This is the emergency stop of a robotic mower: a slap of the palm, up to 150 N anywhere on it, must work and break nothing.

Datum: the floor of the console's pocket is z = 0, with the origin midway between two wells at x ±24. y runs to the tail. The pocket's half-widths are 41.7 at y −18.8, 45.3 at y 2.2 and 33.4 at y 18.8. Each well has a collar 21.7 across that rises to z 4. In it a spring, 8 mm outside and 6.8 inside, stands on a seat at z −0.6, which has a 6.4 mm hole for your part to pass, and gives 4.5 N at a length of 7.9. Below, a rubber diaphragm with a 5.6 mm neck must grip your part at z −3.

A flat plate with 3.3 mm holes at x ±24 gets fixed to you, with its upper face at z −5.8. It needs 2 mm of travel. Ledges at y ±15, from x −28 to 28, keep the plate from rising, so the button rocks when its front or rear edge is pressed alone, and that edge must be able to sink 3 mm. The mower's skin nearby is at z 7.4. Sun and rain; 20,000 a year.

A palm has to find it, so the button fills nearly the whole pocket, 0.8 mm clear all round, and its top stands at z 9.5, about 2 above the skin. I mould it in ASA, which keeps its colour and toughness in sun.

It is a cap with a 2.2 mm top. Its underside at z 7.3 sets the springs to 7.9 mm. The skirt ends at z 3, so the front or rear edge, pressed alone, can sink by 3. Four short ribs end at z 2 and land on the pocket's floor after the 2 mm travel. They offer 4 x 1.5 x 6 = 36 mm², so 150 N in the middle gives about 4 MPa. Pressed at its front or rear edge, the skirt lands on the floor and takes the load. Pressed at its left or right end, the button sinks there by about 2.2 and lands on the outer short rib. With the plate held at x −28, 150 N at x 44 puts 150 x 72 / 66 = 164 N on that rib's 9 mm², or 18 MPa; ASA yields at about 40.

Two posts, 5.9 mm at their tips, pass through the springs, stretch the diaphragms' 5.6 mm necks and take the plate's screws in 2.3 mm pilots. Three long ribs stiffen the top, which a shallow recess thins to 1.5 mm.

The model, in CadQuery:

```python
"""Stop button. Drawn in the mower's frame: the brief's origin lies at (0, -115, 250) here, and the axes point the same way."""

import math
import cadquery as cq

DRAFT, CORE_DRAFT = math.tan(math.radians(0.75)), math.tan(math.radians(0.54))
SIDES = (1, -1)
SMALL_PILOT = 2.3
BUTTON = [(41, -133, 3), (44.5, -113, 5), (33, -97, 4)]
BUTTON_TOP, BUTTON_LOW, BUTTON_TRAVEL, BUTTON_WALL = 259.5, 253, 2, 2.2
BUTTON_FLOOR, BUTTON_RIBS, BUTTON_STOPS = 250, (-10, 0, 10), (-38, -10, 10, 38)
YOKE_Z = 244.2
BUTTON_POST_X, BUTTON_POST_Y, BUTTON_POST_D = 24, -115, 5.9


def both(corners):
    """A symmetric outline from its right half."""
    return [*corners, *((-x, y, r) for x, y, r in corners[::-1])]


def outline(corners, inset=0.0, z=0.0):
    """A closed line through corners (x, y, radius), moved inward by inset."""
    points = [cq.Vector(x, y, z) for x, y, _ in corners]
    edges, ends = [], []
    for k, (_, _, radius) in enumerate(corners):
        a = (points[k] - points[k - 1]).normalized()
        b = (points[(k + 1) % len(points)] - points[k]).normalized()
        inward = cq.Vector(-a.y - b.y, a.x + b.x, 0) * (1 / (1 + a.dot(b)))
        tip = points[k] + inward * inset
        if not radius:
            ends.append((tip, tip))
            continue
        r = radius - inset
        reach = r * a.cross(b).z / (1 + a.dot(b))
        start, middle, end = tip - a * reach, tip + (inward - inward.normalized()) * r, tip + b * reach
        ends.append((start, end, middle))
    for this, following in zip(ends, ends[1:] + ends[:1]):
        if len(this) == 3:
            edges.append(cq.Edge.makeThreePointArc(this[0], this[2], this[1]))
        edges.append(cq.Edge.makeLine(this[1], following[0]))
    return cq.Wire.assembleEdges(edges)


def tiers(corners, *levels):
    """A solid through an outline at levels (height, inset): drafted walls, chamfers and steps."""
    return cq.Workplane(obj=cq.Solid.makeLoft([outline(corners, inset, z) for z, inset in levels], True))


def pin(x, y, root, tip, d, slope):
    """A boss: d across at its tip, wider at its root."""
    high = root - tip
    return cq.Workplane(
        obj=cq.Solid.makeCone(d / 2 + high * slope, d / 2, high, cq.Vector(x, y, root), cq.Vector(0, 0, -1))
    )


def pilot(x, y, mouth, floor, d):
    """A blind screw hole with a lead-in."""
    ease = (floor - mouth) * CORE_DRAFT
    return (
        cq.Workplane("XZ", origin=(x, y, 0))
        .polyline([
            (0, mouth - 1),
            (d / 2 + 0.4, mouth - 1),
            (d / 2 + 0.4, mouth),
            (d / 2, mouth + 0.5),
            (d / 2 - ease, floor),
            (0, floor),
        ])
        .close()
        .revolve(360, (0, 0, 0), (0, 1, 0))
    )


def rib(x, y0, y1, root, tip, t):
    """A rib along y, t thick at its tip and wider at its root."""
    spread = 2 * (root - tip) * DRAFT
    return (
        cq.Workplane("XY", origin=(x, (y0 + y1) / 2, tip))
        .rect(t, y1 - y0)
        .workplane(offset=root - tip)
        .rect(t + spread, y1 - y0 + spread)
        .loft(ruled=True)
    )


low, under = BUTTON_LOW, BUTTON_TOP - BUTTON_WALL
button = (
    tiers(both(BUTTON), (low, 0), (BUTTON_TOP - 0.8, 0.2), (BUTTON_TOP, 1))
    .cut(tiers(both(BUTTON), (low - 1, 1.9), (under, 2.1)))
    .cut(tiers(both([(35, -136, 0), (26, -105, 3)]), (BUTTON_TOP - 0.7, 2.5), (BUTTON_TOP + 0.1, 0)))
)
for side in SIDES:
    button = button.union(pin(side * BUTTON_POST_X, BUTTON_POST_Y, under + 0.5, YOKE_Z, BUTTON_POST_D, 0.009))
for x in BUTTON_RIBS:
    button = button.union(rib(x, BUTTON[0][1] + 1, BUTTON[-1][1] - 1, under + 0.5, low, 1))
for x in BUTTON_STOPS:  # land on the pocket's floor
    button = button.union(
        rib(x, BUTTON_POST_Y - 3, BUTTON_POST_Y + 3, under + 0.5, BUTTON_FLOOR + BUTTON_TRAVEL, 1.5)
    )
for side in SIDES:
    button = button.cut(pilot(side * BUTTON_POST_X, BUTTON_POST_Y, YOKE_Z, under - 0.3, SMALL_PILOT))

result = button
```
